In our mask aligner a screw raises the block under the wafer chuck. Two posts, 74 mm either side of the screw, must guide the block straight up and keep it from turning.

Heights count from the top face of the aluminium housing that holds the posts. The housing is 25 mm thick there, with a 10 mm bore. The block brings a linear ball bush, 10 mm in the bore and 29 mm long. At rest the bush spans 20 to 49 mm; it rises 28.5 mm and can drop 1 mm. The chuck's rim passes close to the posts, and its underside is 84 mm up at rest.

If the lift jams, the motor's 0.26 N m, geared 5:1, tries to turn the block: 1.3 / 0.148 = 9 N on each post. The balls run on the post itself, with a little grease, at 22 °C. Order quantity is 240 a year.

Balls rolling directly on the post would dent soft steel. I therefore turn it from bearing steel 100Cr6, harden it to 60 HRC and grind it afterwards, since hardening distorts it.

The post has two diameters. The lower 25 mm measures 10.03 mm and is pressed into the housing's 10 mm bore, so no screw is needed. The rest runs in the bush and is ground to 10 mm h6, 9.991 to 10.000 mm, as a 10 mm ball bush wants; the program draws it at 9.995 mm. In a 10 mm bush that leaves the block at most 0.009 mm of play. A post of 9.97 mm would be 0.021 mm under h6 and leave up to 0.03 mm, too much where a wafer is aligned to a mask.

It stands 81 mm above the housing, 106 mm in all. At the top of the stroke the bush ends at 49 + 28.5 = 77.5 mm and so stays fully on the post. When the lift drops its last 1 mm, the chuck's rim still clears the post by 84 - 1 - 81 = 2 mm.

The side load is small. With the bush's middle 63 mm up, 9 N give 9 × 63 / (π × 10³ / 32) = 6 N/mm² at the housing. Both ends are chamfered 0.5 mm to enter bore and bush.

The part in CadQuery (millimetres):

```python
"""Lift post. z = 0 is its lower end; the housing's top face, from which heights count, is at z = 25."""

import cadquery as cq

HOUSING_H = 26  # with the 1 mm step under the housing's middle; 25 at the posts


def make_lift_post():
    lead = 0.5
    return (
        cq.Workplane("XY")
        .circle(10.03 / 2)
        .extrude(HOUSING_H - 1)
        .faces("<Z")
        .edges()
        .chamfer(lead)
        .faces(">Z")
        .workplane(origin=(0, 0, 0))
        .circle(9.995 / 2)  # ground to 10 h6, 9.991 to 10.000, for the ball bush
        .extrude(106 - (HOUSING_H - 1))
        .faces(">Z")
        .edges()
        .chamfer(lead)
    )


result = make_lift_post()
```
